A small plate of printed product data goes on the front of a mitre saw's table. The table is painted die-cast aluminium and has a recess for it: 65 x 28 mm, corners of 6 mm radius, 0.5 mm deep, with sides that slope in by about 0.1 mm toward the floor.

Hands and sawdust rub across this area daily, so no edge may stand where it can be picked up. An assembler places the label by eye, without a jig. It has to stay readable for the life of the tool in a dry workshop. Quantity: 20,000 a year.

Placing by eye needs a visible, even margin. I make the label 63 x 26 mm, which leaves about 1 mm all round, and give it 5 mm corner radii so that the margin stays even round the recess's 6 mm corners.

The material is white self-adhesive PET film, which resists rubbing better than paper. At 0.2 mm thick it lies 0.3 mm below the surrounding face, so a hand passes over its edge. Round corners also give a peeling finger nowhere to start. A steel-rule die cuts the whole outline in one stroke.

CAD program (FreeCAD, mm):

```python
"""Type label."""

import FreeCAD as App
import Part
from FreeCAD import Vector

FILM = 0.2
TYPE_LABEL = (63, 26, 5)
length, width, radius = TYPE_LABEL

blank = Part.makeBox(length, width, FILM, Vector(-length / 2, -width / 2, 0))
corners = [
    e for e in blank.Edges
    if abs(e.Vertexes[0].Z - e.Vertexes[1].Z) > FILM / 2
]
label = blank.makeFillet(radius, corners)

result = label
Part.show(result)
```
